A folding lever on a cake pan needs a fixed pivot on the wall. Measure from the middle of the flat seat, between two 3 mm rivets that stand 10 mm above and below.

- Pivot axis: upright, 9 mm to the side and 5.4 mm off the seat.
- Lever: a curled eye 16 mm wide, centred, 4.2 mm bore and 6.6 mm outside. It swings through 199°.
- Wire loop: two 2 mm legs, 15.5 mm above and below centre. When shut they come to rest on the pivot, with their axes 3 mm from its own.
- Load: the eye pulls the pivot away from the rivets and, at peak, 16° toward the wall. It is 100 N shut, 160 N at peak, and 200 N now and then, when slight bedding in is allowed.

Hot washing, 200 °C, no rust. Cost matters: 200,000 a year, with as few pieces as possible.

To save a pin, the sheet itself becomes the pivot. A progressive die cuts 1 mm 304, rolls its edge into a hollow bar 4 mm across and 34 mm long, and raises it on a web sloping at 48°. The bar is long enough to stop both wire legs, and tumbling brightens the piece.

The lever's eye swings through a window 16.6 mm wide and 3.5 mm long, which clears it by 0.3 mm. That leaves two arms, 17.4 mm wide together. At 160 N they see 160 × 3.8 / 2.9 = 210 MPa, the yield point of fully soft 304, so at 200 N they bed in slightly.

The window stops above the knee, where the moment is larger. At full width the knee sees about 150 MPa; cut through, it would see nearly 300 MPa.

The foot has a curved back edge, and its 3.1 mm holes end over 4 mm before the bend.

The part in OpenSCAD (millimetres):

```openscad
// Bracket. From the middle of the seat, x runs along the wall toward the pivot, y up and z away from the wall.

$fn = 96;
eps = 0.01;

SHEET = 1;
PLAY = 0.1;  // all round, between the lever's eye and the bar
FOOT_H = 34;
FOOT_SIDE = 6;
FOOT_PEAK = 9.5;
FOOT_ARC = 75;
FOOT_CORNER = 2;
RIVET_PITCH = 20;
RIVET_HOLE = 3.1;
// the rolled bar is the lever's hinge pin
BAR_X = 9;
BAR_Z = 5.4;
BAR_D = 4;
BAR_WRAP = 290;
WEB_SLOPE = 48;
WEB_R = 1;
// the lever's nose, its curled eye, swings through a window in the web; the knee keeps its whole width
WINDOW_L = 3.5;
WINDOW_R = 0.5;
NOSE_W = 16;
RIVETS = [for (side = [1, -1]) [0, side * RIVET_PITCH / 2]];
BAR_MID = (BAR_D - SHEET) / 2;
WEB_WAY = [cos(WEB_SLOPE), sin(WEB_SLOPE)];
WEB_TOP = [BAR_X + BAR_MID * WEB_WAY.y, BAR_Z - BAR_MID * WEB_WAY.x];
KNEE = WEB_TOP - WEB_WAY * ((WEB_TOP.y - SHEET / 2) / WEB_WAY.y);
WINDOW_W = NOSE_W + 6 * PLAY;

// The point at an angle on a circle.
function on_arc(centre, radius, angle) = centre + radius * [cos(angle), sin(angle)];

// The points along a circle from one angle to another.
function arc(centre, radius, from, to, fn = $fn) =
    let (n = ceil(abs(to - from) * fn / 360))
    [for (i = [0:n]) on_arc(centre, radius, from + (to - from) * i / n)];

bar = [BAR_X, BAR_Z];
bar_inner = BAR_D / 2 - SHEET;
bar_outer = BAR_D / 2;
bend = [KNEE.x - (WEB_R + SHEET / 2) * tan(WEB_SLOPE / 2), SHEET + WEB_R];
start = WEB_SLOPE - 90;  // where the bend ends and the curl starts
sill = WEB_TOP - WEB_WAY * WINDOW_L;

module foot() {
    lean = atan((FOOT_PEAK - FOOT_SIDE) / (FOOT_H / 2));
    corner_x = -FOOT_SIDE + FOOT_CORNER * tan((90 - lean) / 2);
    corner_y = FOOT_H / 2 - FOOT_CORNER;

    linear_extrude(SHEET)
        polygon(concat(
            [[eps, FOOT_H / 2]],
            arc([corner_x, corner_y], FOOT_CORNER, 90, 180 - lean),
            arc([-FOOT_PEAK + FOOT_ARC / cos(lean), 0], FOOT_ARC, 180 - lean, 180 + lean, fn = 720),
            arc([corner_x, -corner_y], FOOT_CORNER, 180 + lean, 270),
            [[eps, -FOOT_H / 2]]
        ));
}

// The web and the curl, rolled from one strip.
module web() {
    rotate([90, 0, 0])
        linear_extrude(FOOT_H, center = true)
            polygon(concat(
                [[0, 0]],
                arc(bend, WEB_R + SHEET, -90, start),
                arc(bar, bar_outer, start, start + BAR_WRAP),
                arc(bar, bar_inner, start + BAR_WRAP, start),
                arc(bend, WEB_R, start, -90),
                [[0, SHEET]]
            ));
}

// the window ends where the curl starts and goes no deeper than the web, so that the bar stays whole
module window() {
    translate([sill.x, 0, sill.y])
        rotate([0, -WEB_SLOPE, 0])
            translate([WINDOW_L / 2, 0, 0])
                linear_extrude(SHEET + 2 * eps, center = true)
                    offset(r = WINDOW_R)
                        offset(delta = -WINDOW_R)
                            square([WINDOW_L, WINDOW_W], center = true);
}

module rivet_holes() {
    for (p = RIVETS)
        translate([p.x, p.y, -eps])
            cylinder(d = RIVET_HOLE, h = SHEET + 2 * eps);
}

difference() {
    union() {
        foot();
        web();
    }
    window();
    rivet_holes();
}
```
